A toy robot's tail carries a motor between two beams. This is the lower housing; a lid closes it. Datum: the motor's axis, and depth below its mounting face.
- The beams' inner faces lie 15.1 mm either side in y. From each side two pins enter at x = 5 and 25 mm, 23.6 mm deep. They reach to 9 mm from the axis and fit standard holes: 6.7 mm bore, 7.8 mm step 1.3 mm deep.
- Motor: 20 mm round, flats 15 mm apart in y, 27 mm deep with its rear boss. It must not turn; 0.11 N m at stall.
- The lid meets the housing at 2.5 mm depth. Its two 2.2 mm screws enter 4.9 mm.
- A lead with a grommet, neck 4.4 × 2.9 mm, leaves at the lid joint, toward -x.
- The robot falls from tables.
- 60,000 a year.

Falls onto the tail call for polycarbonate, injection moulded with 1.3 mm sides and a 1.5 mm floor. The box is 29.6 mm wide at the rim and tapers by 0.8° a side toward the floor, so that it fits between the beams with about 0.6 mm a side. It runs from x = -20 to 30 mm, which gives the lead room at one end and the second pair of pins a place at the other.

Four blocks rise from the floor round the pin holes, whose ends lie 8.8 mm from the axis. The two at x = 5 mm also stand 0.1 mm from the motor's flats and stop it turning: about 0.11 / 0.0064 = 17 N at stall. Two low walls hold its round sides. The motor's boss rests on the floor at 27 mm.

Two bosses, 5.4 mm at the foot, take the lid's screws, at (-16, 10.8) and (20, 0) mm. The second stands free and tapers to 4.5 mm at the rim, which leaves 1.3 mm round its screw hole. Both are cored from below against sinking. For the first that isn't enough: it is filled out solid to both walls of its corner, with 3 mm of plastic between screw hole and outer faces against 1.3 mm sides, so sink marks will show there. They mar the looks, not the fit; judge them on the first mouldings, before the mould gets its final finish. The notch for the grommet is open at the rim, so the lead drops in before the lid closes. Slides form the pin holes.

The model, in build123d:

```python
"""Motor box."""

import math
from build123d import *

PITCH = 10
BAR = 9.8  # section of a beam: 0.2 less than the pitch
HALF = BAR / 2
DRAFT = 1
BORE, MOUTH, MOUTH_DEPTH = 6.7, 7.8, 1.3  # the standard hole and the step at its mouth; holes and pins are moulded to 0.03 either way
LEAD_IN, LAND = (0.05, 1.1), 2.5  # from the step to the bore, a side and long; a blind hole is then parallel for so long
PEG_LENGTH = 6
PILOT = 1.8
CAN_D = 20
CAN_FLATS = 15
CAN_LENGTH = 25
CAN_TAIL = 2
CASE_WALL, CASE_WIDTH = 1.5, 29.6
BOX_X, BOX_SEAM = (-20, 30), -2.5  # the box's two ends in x, and the height of its rim
BOX_FLOOR = -CAN_LENGTH - CAN_TAIL - CASE_WALL
BOX_HOLES, BOX_SCREWS = (5, 25), [(-16, 10.8), (20, 0)]
X, Y, Z = Vector(1, 0, 0), Vector(0, 1, 0), Vector(0, 0, 1)
CUT = Mode.SUBTRACT


def place(origin, x_dir=X, z_dir=Z):
    return Plane(origin=origin, x_dir=x_dir, z_dir=z_dir).location


def facing(origin, z_dir):
    """A place for something round: its z along z_dir."""
    return place(origin, Y if abs(Vector(z_dir).X) > 0.9 else X, z_dir)


def lean(height, degrees=DRAFT):
    return abs(height) * math.tan(math.radians(degrees))


def outline(points, plane=Plane.XY):
    return plane * Face(Wire.make_polygon([(*p, 0) for p in points]))


def turned(profile):
    """A solid of revolution about z from (radius, z) corners."""
    return Solid.revolve(outline(profile, Plane.XZ), 360, Axis.Z)


def post(x, y, d, z0, z1, degrees=DRAFT):
    """A drafted boss, d across at z0."""
    return Pos(x, y) * turned([(0, z0), (d / 2, z0), (d / 2 - lean(z1 - z0, degrees), z1), (0, z1)])


def pilot(x, y, mouth, floor):
    """The cored hole that a tapping screw forms its thread in."""
    return post(x, y, PILOT + 0.1, mouth, floor, 0.7)


def block(x0, x1, y0, y1, z0, z1, radius=0, degrees=DRAFT):
    """A drafted block, of the given size at z0 and smaller toward z1."""
    wires = []
    for z, less in ((z0, 0), (z1, lean(z1 - z0, degrees))):
        face = outline([(x0 + less, y0 + less), (x1 - less, y0 + less), (x1 - less, y1 - less), (x0 + less, y1 - less)], Plane.XY.offset(z))
        wires.append((face.fillet_2d(radius - less, face.vertices()) if radius else face).outer_wire())
    return Solid.make_loft(wires, ruled=True)


def hole_mouth():
    """From the standard hole's bore out through a face at z = 0."""
    r, m, (wider, long) = BORE / 2, MOUTH / 2, LEAD_IN
    return [(r, -MOUTH_DEPTH - long), (r + wider, -MOUTH_DEPTH), (m - lean(MOUTH_DEPTH, 2.5), -MOUTH_DEPTH), (m + lean(0.3, 2.5), 0.3), (0, 0.3)]


def blind_hole(depth):
    """The standard hole, down from a face at z = 0."""
    r, parallel = BORE / 2, MOUTH_DEPTH + LEAD_IN[1] + LAND
    deep = [(r - lean(depth - parallel), -depth)] if depth > parallel else []
    return turned([(0, -depth), *deep, (r, -min(depth, parallel)), *hole_mouth()])


BOX_PIN_Z = BOX_FLOOR + HALF
BOX_SIDE_HOLES = [facing((x, way * (1.5 * PITCH - 0.1), BOX_PIN_Z), way * Y) for x in BOX_HOLES for way in (1, -1)]
NOTCH_W, NOTCH_H = 4.6, 3  # for the lead's grommet


def box_shell(end, wall=0):
    w = CASE_WIDTH / 2
    return block(BOX_X[0] + wall, BOX_X[1] - wall, -w + wall, w - wall, BOX_SEAM, end, radius=2.4 - wall, degrees=0.8)


def corner_fill(root, reach):
    """Ties the screw boss in the box's corner to both walls."""
    x, y = BOX_SCREWS[0]
    return block(BOX_X[0] + 0.7, x + reach, y - reach, CASE_WIDTH / 2 - 0.7, root, BOX_SEAM, radius=1.2, degrees=0.8)


def box_notch():
    return block(BOX_X[0] - 1, BOX_X[0] + 2.5, -NOTCH_W / 2, NOTCH_W / 2, BOX_SEAM + 0.1, BOX_SEAM - NOTCH_H)


floor = BOX_FLOOR + CASE_WALL
with BuildPart() as part:
    add(box_shell(BOX_FLOOR))
    add(box_shell(floor, 1.3), mode=CUT)
    for way in (1, -1):
        y0, y1 = sorted((way * (CAN_FLATS / 2 + 0.1), way * (CASE_WIDTH / 2 - 0.8)))
        for x in BOX_HOLES:
            add(block(x - 4.8, min(x + 4.8, BOX_X[1] - 0.8), y0, y1, floor - 0.5, BOX_PIN_Z + 4.8))
        add(block(*sorted((way * (CAN_D / 2 + 0.1), way * (CAN_D / 2 + 1.7))), -4, 4, floor - 0.5, BOX_PIN_Z + 4.8))
    for x, y in BOX_SCREWS:
        add(post(x, y, 5.4, floor - 0.5, BOX_SEAM))
    add(corner_fill(floor - 0.5, 2.6))
    add([pilot(x, y, BOX_SEAM, BOX_SEAM - 15) for x, y in BOX_SCREWS] + [post(x, y, 3, BOX_FLOOR, BOX_SEAM - 16.5) for x, y in BOX_SCREWS], mode=CUT)
    add([spot * blind_hole(PEG_LENGTH + 0.1) for spot in BOX_SIDE_HOLES], mode=CUT)
    add(box_notch(), mode=CUT)

result = part.part
```
